Two copper arms of a welding gun turn on one pin at opposite poles, under 20 V, and four identical sleeves insulate them from it: 240 a year. Heights are from the gun's middle plane. The inner arm's hub ends at 25.3 mm on each side; the outer arm's ears reach from 30 to 52.5 mm, and the pin's shoulders stand at 55.6 mm. All seats in the arms are 44 mm bores in faces 78 mm across, and each sleeve holds a bronze bush of 38 mm. A sleeve bears up to 3,400 N across the pin. When the gun lies flat, about 1.2 kN of weight also presses ear on hub. Grease is present.

The sleeve has to insulate in two directions, round the bush and between the faces that slide on each other. I make sleeve and thrust disc in one, turned from phenolic laminate rod.

The body is 24 mm long with a wall of 3 mm. Across the pin it sees 3,400 / (38 x 24) = 3.7 MPa. The flange is 76 mm across and 3 mm thick, and covers nearly the whole face of the arm.

The length lets one shape serve all four places. In an ear the body comes out 1.5 mm past the inner face, and its end runs on the flange of the hub's sleeve with 0.2 mm of play. Between their chamfers the two touch on 254 mm2, which carries 1.2 kN at 4.7 MPa.

The outside is 0.05 mm under the seat for a film of epoxy, since a press fit would close the bore and then creep.

The part in build123d (millimetres):

```python
"""Pivot sleeve. z = 0 lies on the arm's face: the flange stands above it, and the body hangs below, toward the gun's middle plane."""

from build123d import *

SLIP, LEAD = 0.05, 0.5  # running play or glue line, lead-in chamfer
PIVOT_BUSH_D = 38
SLEEVE_D, SLEEVE_L, SLEEVE_FLANGE_D, SLEEVE_FLANGE_T, SLEEVE_LEAD = 44, 24, 76, 3, 1.5


def outline(corners, plane=Plane.XY):
    """A sketch through corners (x, y), or (x, y, radius) where they are rounded."""
    with BuildSketch(plane) as sketch:
        Polygon(*[c[:2] for c in corners], align=None)
        for x, y, r in (c for c in corners if len(c) == 3):
            fillet(sketch.vertices().sort_by_distance((x, y, 0))[0], r)
    return sketch.sketch


def half_section(corners, plane=Plane.XY):
    """The sketch of a turned shape about the plane's z: corners (diameter, z), or (diameter, z, chamfer)."""
    points = []
    for before, corner, after in zip(corners[-1:] + corners, corners, corners[1:] + corners[:1]):
        here = Vector(corner[0] / 2, corner[1])
        if len(corner) == 3:
            points += [here + (Vector(c[0] / 2, c[1]) - here).normalized() * corner[2] for c in (before, after)]
        else:
            points.append(here)
    return outline([(p.X, p.Y) for p in points], Plane(plane.origin, plane.x_dir, -plane.y_dir))


def turn(corners, plane=Plane.XY, mode=Mode.ADD):
    revolve(half_section(corners, plane), Axis(plane.origin, plane.z_dir), mode=mode)


bore = PIVOT_BUSH_D
d = SLEEVE_D - SLIP
length = SLEEVE_L
flange_d = SLEEVE_FLANGE_D
flange_t = SLEEVE_FLANGE_T
lead = SLEEVE_LEAD

rim = (flange_d, flange_t, lead) if lead else (flange_d, flange_t)
with BuildPart() as part:
    turn([(bore, -length), (d, -length, LEAD), (d, 0), (flange_d, 0), rim, (bore, flange_t, LEAD)])

result = part.part
```
